The back of a robot's hand, which guests see first, needs a smooth cover that also hides the wrist joint from the front.

Datum: wrist centre; y points to the robot's rear and the back of the hand faces forward, so the cover sits at negative y; z is up.

- The hand offers a flat of 44 x 36 mm at y −42, centred at z −20, with two holes of 5.6 mm, 5 mm deep, at x ±12, z −22.
- The joint to hide: a 56 mm collar from z −22 to 0, and the gap above it, up to z 1.
- Above z 1 the forearm's cuff, 31 mm in radius at its lower end and 43 mm at z 20, stands still while hand and cover turn 90° each way.
- Touched and shaken by children; no sharp edges.
- It hangs at the end of an arm with no torque to spare.
- Gloss paint. Two per robot, 100 a year.

I make it a rounded tablet, 60 mm wide and 62 mm high. It reaches from z −60 to z 2, past the gap, and is wider than the collar. Top corners of 5 mm keep collar and gap hidden: at z 1 the cover is still 56 mm wide, like the collar. Centred on the holes, with the same lower end, it would be 76 mm high, reach up to z 16 and pass the cuff with about 1 mm to spare when the hand turns. But from z 1 to z 16 the space between them would narrow from 11 mm to 1 mm, and the turning cover could draw a child's finger into it.

The low top alone leaves 10 mm between the cover's back, 42 mm from the axis, and the cuff, where a child's finger still gets caught. So a ledge on the back, from z −1 to z 1.5, fills this space up to 3 mm from the cuff, with a hollow of 34 mm radius about the wrist's axis. It stays 1 mm above the hand's flat. Its ends point at the axis, so they push a finger along the cuff and don't nip it. Beyond them the cover's back is at least 16 mm from the cuff.

It is printed in PA12, then filled and painted. The thickness is 5 mm, about 18 g in all. Corners of 27 mm radius, 5 mm at the top, and a 2.5 mm rounding along the front edge keep its outside smooth. At the sides the back edge stands 8 mm beyond the hand's flat, where children's fingers reach it. So it is rounded by 1 mm all round, and so are the ledge's edges.

Glue on the hand's flat holds it, so no screw shows. Two pegs, 5 mm thick and 4 mm long, are printed on the back to place it. They have 0.6 mm of play in their holes, because prints scatter, and end 1 mm short of the bottom, so the plate seats on its face and not on the pegs.

CAD program (build123d, mm):

```python
"""Hand plate. The origin lies on its back, midway between the pegs, at y -42, z -22 from the wrist centre; here z points forward, out of the hand, and y points up."""

from build123d import *

HAND_PLATE = (60, 62, 5)
PLATE_TOP = 24  # just past the gap above the collar
TOP_CORNER, LOW_CORNER, BACK_ROUND = 5, 27, 1
WRIST_AXIS = (0, -42)  # x and z
LEDGE = (21, 23.5)  # from and to, in y
LEDGE_HOLLOW = 34  # radius about the wrist's axis, 3 clear of the cuff
HAND_PEG_D = 5
HAND_PEG_PITCH = 24
ON_BASE = (Align.CENTER, Align.CENTER, Align.MIN)
CENTRE = ((0, 0),)


def pair(pitch, y=0):
    return [(-pitch / 2, y), (pitch / 2, y)]


def boss(d, low, high, at=CENTRE, on=Plane.XY, mode=Mode.ADD):
    """Cylinders at points of a plane, from low to high along its normal."""
    with Locations(on.offset(low)), Locations(*at):
        Cylinder(d / 2, high - low, align=ON_BASE, mode=mode)


def outline(points, on=Plane.XY):
    """A closed sketch through (x, y) or (x, y, corner radius)."""
    clockwise = sum(a[0] * b[1] - a[1] * b[0] for a, b in zip(points, [*points[1:], points[0]])) < 0
    with BuildSketch(on) as shape:
        Polygon(*[p[:2] for p in (points[::-1] if clockwise else points)], align=None)
        for x, y, radius in (p for p in points if len(p) > 2 and p[2]):
            fillet(shape.vertices().sort_by_distance((x, y, 0))[0], radius)
    return shape.sketch


def prism(points, low, high, on=Plane.XY, mode=Mode.ADD):
    extrude(outline(points, on.offset(low)), high - low, dir=on.z_dir, mode=mode)


with BuildPart() as ledge:  # keeps fingers out between plate and cuff; its ends point at the wrist's axis
    prism([WRIST_AXIS, (24, 2.5), (-24, 2.5)], -LEDGE[1], -LEDGE[0], Plane.XZ)  # rooted in the plate
    boss(2 * LEDGE_HOLLOW, -PLATE_TOP, 0, [WRIST_AXIS], Plane.XZ, Mode.SUBTRACT)
    fillet(ledge.edges().filter_by(Axis.Y), 1.5)
    fillet(ledge.edges().group_by(Axis.Y)[0] + ledge.edges().group_by(Axis.Y)[-1], BACK_ROUND)

with BuildPart() as plate:
    side, foot = HAND_PLATE[0] / 2, PLATE_TOP - HAND_PLATE[1]
    prism([(-side, foot, LOW_CORNER), (side, foot, LOW_CORNER), (side, PLATE_TOP, TOP_CORNER), (-side, PLATE_TOP, TOP_CORNER)], 0, HAND_PLATE[2])
    fillet(plate.edges().group_by(Axis.Z)[-1], 2.5)
    fillet(plate.edges().group_by(Axis.Z)[0], BACK_ROUND)
    boss(HAND_PEG_D, -4, 0, pair(HAND_PEG_PITCH))
    add(ledge.part)

result = plate.part
```
